- One of two alike grips on short hedge shears; 40,000 a year.
- Held in a bare or gloved hand whose middle is 240 mm from the front end, the datum for all lengths here.
- Fits over a flat steel tang, 4 mm thick and reaching 95 mm in, 22.2 mm wide near the front and 16 mm at its end.
- A steel ferrule, bore 22.5 mm, 11.5 mm long and up to 26.5 mm across, presses on from the front and must end up with its front face at 4 mm.
- Two semi-tubular rivets, 5 × 28 mm with 8.75 mm heads, cross the tang square to its faces at 24 and 70 mm. They need 3 mm of length for rolling the tail.
- Load: 250 N at the middle of the hand, in the tang's plane.
- Damp, sap and oil. Both handles together may weigh 300 g.

Oak keeps the weight near 120 g and is warm to hold. I turn it from dowel, 300 mm long and 27 mm across, with the grain along the axis, and lacquer it against damp.

The nose is 15.5 mm long, so the ferrule seats against a shoulder with its front at 4 mm. It is turned 0.1 to 0.3 mm over the ferrule's bore for a press fit.

A 100 mm saw cuts the 4 mm slot from both sides. It reaches 106 mm in on the axis, clear of the tang's end. The rivet holes are 4.9 mm, so the rivets drive tight. Seats 1 mm deep give the heads a flat to bear on and leave a grip of 25 mm, which gives the tail its 3 mm.

The weakest section is at the rear rivet: 250 N × 170 mm on about 1,425 mm³ is 30 MPa, under a third of oak's bending strength. Three shallow grooves ring the handle ahead of the hand.

The model, in FreeCAD:

```python
"""Handle."""

import math

import FreeCAD as App
import Part
from FreeCAD import Vector

TANG_T = 4
HANDLE_L, HANDLE_D, END_R = 300, 27, 3
NOSE_L, NOSE_CHAMFER = 15.5, 0.6
GROOVE_X, GROOVE_PITCH, GROOVES, GROOVE_R, GROOVE_DEPTH = 157.5, 7.5, 3, 1, 0.5  # alike on both handles
SLOT_W, SLOT_X = TANG_T, 65  # sawn from both sides; the saw's centre stops at SLOT_X
SAW_D, SAW_Y = 100, 28  # the saw, and its distance from the axis
SEAT_D, SEAT_DEPTH = 9, 1  # flat seats for the rivets' heads, which stand proud of the wood
RIVET_X = (24, 70)
RIVET_D = 5
RIVET_HOLE = RIVET_D - 0.1
FERRULE_BORE = 22.5
NOSE_D = FERRULE_BORE + 0.1

X_AXIS = Vector(1, 0, 0)

end_arc = Part.Arc(
    Vector(HANDLE_L, HANDLE_D / 2 - END_R, 0),
    Vector(
        HANDLE_L - END_R + END_R * math.sqrt(0.5),
        HANDLE_D / 2 - END_R + END_R * math.sqrt(0.5),
        0,
    ),
    Vector(HANDLE_L - END_R, HANDLE_D / 2, 0),
).toShape()
before_arc = Part.makePolygon([
    Vector(0, 0, 0),
    Vector(HANDLE_L, 0, 0),
    Vector(HANDLE_L, HANDLE_D / 2 - END_R, 0),
])
after_arc = Part.makePolygon([
    Vector(HANDLE_L - END_R, HANDLE_D / 2, 0),
    Vector(NOSE_L, HANDLE_D / 2, 0),
    Vector(NOSE_L, NOSE_D / 2, 0),
    Vector(NOSE_CHAMFER, NOSE_D / 2, 0),
    Vector(0, NOSE_D / 2 - NOSE_CHAMFER, 0),
    Vector(0, 0, 0),
])
profile = Part.Wire(before_arc.Edges + [end_arc] + after_arc.Edges)
handle = Part.Face(profile).revolve(Vector(0, 0, 0), X_AXIS, 360)

for i in range(GROOVES):
    groove = Part.makeTorus(
        HANDLE_D / 2 - GROOVE_DEPTH + GROOVE_R,
        GROOVE_R,
        Vector(GROOVE_X + i * GROOVE_PITCH, 0, 0),
        X_AXIS,
    )
    handle = handle.cut(groove)

slot = Part.makeBox(2 * SLOT_X, SAW_D, SLOT_W, Vector(-SLOT_X, -SAW_D / 2, -SLOT_W / 2))
slot = slot.multiFuse([
    Part.makeCylinder(SAW_D / 2, SLOT_W, Vector(SLOT_X, y, -SLOT_W / 2)) for y in (SAW_Y, -SAW_Y)
]).removeSplitter()
handle = handle.cut(slot)

for x in RIVET_X:
    for side in (1, -1):
        seat = Part.makeCylinder(
            SEAT_D / 2,
            2 * SEAT_DEPTH,
            Vector(x, 0, side * (HANDLE_D / 2 - SEAT_DEPTH)),
            Vector(0, 0, side),
        )
        handle = handle.cut(seat)
    handle = handle.cut(Part.makeCylinder(RIVET_HOLE / 2, HANDLE_D, Vector(x, 0, -HANDLE_D / 2)))

result = handle.removeSplitter()
Part.show(result)
```
